- Bright trim for the outside of a toy car's wheel. It should look like a six-spoked metal rim; it carries no load but sees scuffs and bumps.
- Datum: the wheel's axis and the flat outer face of its drum.
- The drum's face is a flat ring from 16.6 to 20.3 mm radius. It has three glue sockets, 1.86 mm wide and 2.0 mm deep, at 18.2 mm radius, at 60, 180 and 300 degrees.
- Six small posts stand level with that face at 11.3 mm radius, at 30 degrees and every 60 degrees on.
- A screwdriver must reach the wheel's screw in the middle, whose head is 4.9 mm across.
- The roller lugs around the drum stand 2.7 mm above its face and should take the scuffs.
- Four a car, 400,000 a year.

At 1.2 mm thick, the trim stays 1.5 mm below the roller lugs, so a wheel that rubs along a wall or lies on its face does not scratch it.

ABS takes chrome plating well, and a moulding gives the fine spokes at once. A ring from 16.9 to 20.2 mm radius covers the drum's flat face. Six V-shaped spokes point inward from it, with bars about 1.1 mm wide. Such thin tips would snap if they hung free, so they end over the six posts. They stop at 10.2 mm radius and leave a 20 mm opening for the screwdriver.

Three pegs, 1.6 mm thick and 1.7 mm long, place the ring and hold it. They are loose in their sockets to leave room for glue, and chamfered to find them. They are masked during plating, because glue holds on bare ABS and not on chrome. Six shallow dimples suggest rim bolts.

The mould parts at the ring's back and needs no slides.

The part in FreeCAD (millimetres):

```python
"""Hub ring."""

import FreeCAD as App
import Part
from FreeCAD import Vector

SPOKES = 6
HUB_RING_R, HUB_RING_BORE, HUB_RING_T, RING_PEG_D, RING_PEG_AT = 20.2, 16.9, 1.2, 1.6, 18.2
PEG_L = 1.7

O, Z = Vector(0, 0, 0), Vector(0, 0, 1)

vee = [(10.2, 0), (17.4, -4.9), (17.4, -3.5), (12.2, 0), (17.4, 3.5), (17.4, 4.9)]
outline = Part.makePolygon([Vector(x, y, 0) for x, y in vee + vee[:1]])
spoke = Part.Face(outline).extrude(Vector(0, 0, HUB_RING_T))
spokes = [spoke.rotated(O, Z, (i + 0.5) * 360 / SPOKES) for i in range(SPOKES)]

peg = Part.makeCylinder(RING_PEG_D / 2, PEG_L, Vector(RING_PEG_AT, 0, -PEG_L))
peg = peg.makeChamfer(0.3, [e for e in peg.Edges if e.CenterOfMass.z < -PEG_L + 0.01])
pegs = [peg.rotated(O, Z, 60 + i * 120) for i in range(SPOKES // 2)]

ring = Part.makeCylinder(HUB_RING_R, HUB_RING_T).cut(Part.makeCylinder(HUB_RING_BORE, HUB_RING_T))
ring = ring.multiFuse(spokes + pegs).removeSplitter()

hole = Part.makeCylinder(0.5, 0.3, Vector((HUB_RING_R + HUB_RING_BORE) / 2, 0, HUB_RING_T - 0.3))
holes = [hole.rotated(O, Z, (i + 0.5) * 360 / SPOKES) for i in range(SPOKES)]

result = ring.cut(holes)
Part.show(result)
```
